A hospital trolley carries a therapy machine, 24 kg in all, and stands on two parallel floor members with a castor near each end. Measured from the member's middle, the castors' vertical axes lie at ±207 mm. The castors swivel, and each wheel touches the floor 38 mm from its axis. Each castor has an M12 stem that stands 44 mm above its seat and takes a 2.5 mm washer of 24 mm diameter and a dome nut threaded 14.4 mm deep. A 30 × 30 mm crossbar is welded square to the inner side at the middle. On an uneven floor two diagonal wheels may carry everything, about 120 N each. The trolley is white and is wiped with disinfectant; 400 members are needed a year.

The member is a beam held at its middle, with 120 N at up to 207 + 38 = 245 mm, when a wheel trails straight outward. Square tube of S235, 30 × 30 × 1.5 mm, matches the crossbar for welding. From the crossbar's side to the wheel is then 230 mm, so the moment is 28 N m; over 1,547 mm³ that is 18 MPa, and stiffness in handling matters more than strength.

The height also suits the stem: 44 - 30 - 2.5 leaves 11.5 mm of thread for the nut, which has room for 14.4. The tube is sawn to 450 mm, so each castor hole lies 18 mm from the end and the 12 mm radius of the washer rests fully on the wall. Both 12.5 mm holes go through top and bottom walls in one jig, which keeps the stems upright. The ends stay open until assembly, so a spacer can be slid in round each stem to keep the nut from crushing the walls. If nothing closed them afterwards, disinfectant and dirt would get into the tube. Once the member is painted and the spacers, 16 mm across, are in, each end gets a white plastic plug for 30 × 30 × 1.5 mm tube. The spacer begins 18 - 8 = 10 mm from the end, so the plug's ribs are cut to reach 8 mm in; a bead of silicone under its head holds it and keeps liquid out.

The model, in CadQuery:

```python
"""Trolley leg."""

import cadquery as cq

SIDES = (-1, 1)  # the member's two ends
TUBE = 30
TUBE_R = 2
TUBE_WALL = 1.5
LEG_L = 450  # its open ends take the spacers, and then plugs that reach 8 mm in
CASTOR_Y = 207
CASTOR_HOLE = 12.5

bore = (
    cq.Workplane("XY")
    .box(LEG_L, TUBE - 2 * TUBE_WALL, TUBE - 2 * TUBE_WALL)
    .edges("|X")
    .fillet(TUBE_R - TUBE_WALL)
)

result = (
    cq.Workplane("XY")
    .box(LEG_L, TUBE, TUBE)
    .edges("|X")
    .fillet(TUBE_R)
    .cut(bore)
    .faces(">Z")
    .workplane(origin=(0, 0, TUBE / 2))
    .pushPoints([(s * CASTOR_Y, 0) for s in SIDES])
    .hole(CASTOR_HOLE)
)
```
